Floor of the battery well that hangs in the middle of a drone. Origin: centre of the well, at the height where the packs stand.
- Two packs of 11 kg, each 185 mm (x) by 146 mm (y), stand at y = 5 to 151 and -5 to -151 mm. Their cases are stiff boxes.
- The well's end walls have their outer faces at y = ±153.5, with M4 clearance holes at x = ±108, 14 mm up. The floor hangs from these.
- The well's sides reach out to x = ±118 and begin 3 mm above the floor.
- Two dividers between the packs end on the floor at x = ±83, y = 0, and need holding there by 2.9 mm tapping screws from below.
- In the hardest climb the packs press down with 620 N together.
- Spray must drain. 200 a year.

A shallow tray with four lips is the natural shape: the end lips hang it from the walls, and the side lips stiffen it. Laser-cut and bent 5052 suits 200 a year and bends without cracking. It is 2 mm thick, 246 x 311 mm outside, with lips 24 mm high. The end lips fit just outside the end walls, and their 4.5 mm holes match. Small gaps at the corners let each lip bend freely, so nothing needs welding.

Four windows of 86 x 84 mm drain the tray and save about 150 g. They leave a strip 80 mm wide across the middle, which carries half of the load. The stiff packs bear near their edges, 28 mm from the side lips: 155 N x 28 mm on a section modulus of 53 mm³ is 82 MPa, well under the yield of about 195. Each bolt hole takes 155 N, or some 19 MPa of bearing. Two 3.4 mm holes take the dividers' screws.

CAD program (build123d, mm):

```python
"""Cradle tray. Its underside lies on z = 0, so the packs stand at z = 2."""

from build123d import *

CROSS_W = 20
CROSS_Y = (-252, -75, 252)
PACK = (185, 146, 300)
PACK_Z = 388
PACK_PLAY = (0.5, 1)  # at each side and each end
CRADLE_BOLT_X = 108
TRAY_BOLT_Z = 402
TRAY_W = 246
TRAY_T = 2
TRAY_LIP = 24
DIVIDER = (20, 8)
CLEAR = {3: 3.4, 4: 4.5, 5: 5.5}
Y = Vector(0, 1, 0)
Z = Vector(0, 0, 1)
UP = (Align.CENTER, Align.CENTER, Align.MIN)
SIDES = (-1, 1)
CORNERS = [(sx, sy) for sx in SIDES for sy in SIDES]
CRADLE_Y = (CROSS_Y[1] + CROSS_W / 2, CROSS_Y[2] - CROSS_W / 2)
CRADLE_L = CRADLE_Y[1] - CRADLE_Y[0]
GUIDE_X = PACK[0] / 2 + PACK_PLAY[0]


def rod(start, direction, diameter, length):
    return Solid.make_cylinder(diameter / 2, length, Plane(origin=Vector(start), z_dir=direction))


def drilled(blank, holes):
    """holes: (mouth, direction, diameter, depth)."""
    with BuildPart() as part:
        add(blank)
        add([rod(*hole) for hole in holes], mode=Mode.SUBTRACT)
    return part.part


TRAY_L = CRADLE_L + 2 * TRAY_T
TRAY_FLOOR = (TRAY_W - 4 * TRAY_T, TRAY_L - 4 * TRAY_T)
TRAY_RELIEF = 2
TRAY_HOLES = [((sx * CRADLE_BOLT_X, sy * TRAY_L / 2, TRAY_BOLT_Z - PACK_Z + TRAY_T), Y * -sy, CLEAR[4], TRAY_T) for sx, sy in CORNERS]
DIVIDER_X = GUIDE_X - DIVIDER[0] / 2


def tray_windows():
    with BuildSketch() as windows:
        with GridLocations(108, 164, 2, 2):
            RectangleRounded(86, 84, 15)
    return windows.sketch


with BuildPart() as tray:
    Box(*TRAY_FLOOR, TRAY_T, align=UP)
    for plane, width, length in ((Plane.XZ, TRAY_W, TRAY_FLOOR[1]), (Plane.YZ, TRAY_L, TRAY_FLOOR[0])):
        with BuildSketch(plane):
            with Locations((0, TRAY_LIP)):
                RectangleRounded(width, 2 * TRAY_LIP, 2 * TRAY_T)
                RectangleRounded(width - 2 * TRAY_T, 2 * (TRAY_LIP - TRAY_T), TRAY_T, mode=Mode.SUBTRACT)
            Rectangle(width, 2 * TRAY_LIP, mode=Mode.INTERSECT)
        extrude(amount=length / 2 - TRAY_RELIEF, both=True)
    extrude(tray_windows(), amount=TRAY_T, mode=Mode.SUBTRACT)
    add([rod((s * DIVIDER_X, 0, 0), Z, CLEAR[3], TRAY_T) for s in SIDES], mode=Mode.SUBTRACT)

result = drilled(tray.part, TRAY_HOLES)
```
